Beside the left rail of a CNC router, a cable chain 38 mm wide rolls out forwards as the gantry moves, and needs a support to lie on. The support hangs from the rear face of an upright corner plate by two M4 screws, one 32 mm above the other. From the lower screw, the chain's centre line is 38 mm outward and its underside 24 mm down. Its fixed end takes two M5 screws, 10 mm either side of that line and 12 mm forward of the plate's rear face. A cable clip takes one M5, 22.5 mm outward of the M4 screws and 17 mm behind the face. Chain and cables weigh 10 N, centred up to 200 mm forward. The moving gantry passes close by on the inside. 80 a year.

A flat strip with one upturned ear reaches both the chain and the corner plate, so this is a single 4 mm S235 blank, laser cut and bent once. The strip is as wide as the chain, 38 mm, which keeps it clear of the gantry. It is 298 mm long and reaches 264 mm forward of the corner plate's rear face; with the gantry fully forward the chain's front runs on past it unsupported.

The ear is 22 mm wide and stands on the plate's rear face. A 6 mm slot separates it from the strip, so the brake bends the ear alone. The 10 N of chain at 200 mm and the strip's own 4 N at about 115 mm make 2.5 N m. Beside the lower screw's hole 17.5 × 4 mm is left, and sees 2,500 / 47 = 53 MPa, well under the steel's 235 MPa.

The model, in CadQuery:

```python
"""Chain tray. Its underside lies on z = 0, and its ear stands on the corner plate.

x counts from the middle of the machine and y from the front of its frame: outward is -x, forward is -y.
The corner plate's rear face is at y = 654, and the lower M4 screw at x = -407, z = 28.
"""

import cadquery as cq

CELL = 20
PLATE = 4
M4 = 4
M5 = 5
CLEAR = {M4: 4.5, M5: 5.5}
FRAME_W, FRAME_L = 800, 650
CROSS_H, SIDE_H = 2 * CELL, 3 * CELL
SIDE_X = FRAME_W / 2 - CELL / 2
SIDE_MID = CROSS_H + SIDE_H / 2
EAR_HOLES = [(17, SIDE_MID - 16), (17, SIDE_MID + 16)]
LINK_W = 38
CHAIN_END_L = 32
CHAIN_END_HOLE = 22
Y_CHAIN_X = -445
TRAY_TOP, TRAY_FRONT, TRAY_BACK, TRAY_RELIEF = 30, 390, 688, 6
TRAY_EAR, TRAY_EAR_TOP = (-420, -398), 94  # stands behind the ear of the corner plate
Y_CHAIN_FIXED = 620  # first pin, y
CLIP_REACH = 15.5  # cable to screw
CHAIN_CLIP = CHAIN_END_L + 19  # behind the pin of a chain's end


def outline(corners):
    """A polygon through corners (x, y, radius)."""
    points = [c[:2] for c in corners]
    sketch = cq.Sketch().polygon(points + points[:1])
    for x, y, radius in corners:
        if radius:
            sketch = sketch.vertices(cq.selectors.NearestToPointSelector((x, y, 0))).fillet(radius).reset()
    return sketch


def chain_seat(pin_y):
    """Holes (x, y) for an end of the Y chain, and for the clip behind it."""
    return [(Y_CHAIN_X + k * CELL / 2, pin_y + CHAIN_END_HOLE) for k in (-1, 1)] + [(Y_CHAIN_X + CLIP_REACH, pin_y + CHAIN_CLIP)]


BEND_LEG = 2.5 * PLATE
TRAY_FACE, TRAY_LOW = FRAME_L + PLATE, TRAY_TOP - PLATE
TRAY_SCREWS = [(-SIDE_X - u, z) for u, z in EAR_HOLES]


def tray_outline(near):
    """The tray's strip, and the tab beside it forward to near."""
    outer, inner, root = Y_CHAIN_X - LINK_W / 2, Y_CHAIN_X + LINK_W / 2, TRAY_FACE + BEND_LEG + TRAY_RELIEF / 2
    return [(outer, TRAY_FRONT, 6), (inner, TRAY_FRONT, 6), (inner, root, 2), (TRAY_EAR[0], root, 2), (TRAY_EAR[0], near, 0),
            (TRAY_EAR[1], near, 0), (TRAY_EAR[1], TRAY_BACK, 8), (outer, TRAY_BACK, 6)]


strip = (
    cq.Workplane("XY")
    .placeSketch(outline(tray_outline(TRAY_FACE + BEND_LEG)).push(chain_seat(Y_CHAIN_FIXED)).circle(CLEAR[M5] / 2, mode="s").reset())
    .extrude(PLATE)
)

# A bend of the plate, its outside corner at y = TRAY_FACE, z = 0
y, inner_y = TRAY_FACE, TRAY_FACE + PLATE
bend = (
    cq.Workplane("YZ", origin=(TRAY_EAR[0], 0, 0))
    .placeSketch(outline([(y, 0, 2 * PLATE), (y + BEND_LEG, 0, 0), (y + BEND_LEG, PLATE, 0),
                          (inner_y, PLATE, PLATE), (inner_y, BEND_LEG, 0), (y, BEND_LEG, 0)]))
    .extrude(TRAY_EAR[1] - TRAY_EAR[0])
)

top = TRAY_EAR_TOP - TRAY_LOW
ear = (
    cq.Workplane("XZ", origin=(0, TRAY_FACE, 0))
    .placeSketch(
        outline([(TRAY_EAR[0], BEND_LEG, 0), (TRAY_EAR[1], BEND_LEG, 0), (TRAY_EAR[1], top, PLATE), (TRAY_EAR[0], top, PLATE)])
        .push([(x, z - TRAY_LOW) for x, z in TRAY_SCREWS])
        .circle(CLEAR[M4] / 2, mode="s")
        .reset()
    )
    .extrude(-PLATE)
)

result = strip.union(bend).union(ear)
```
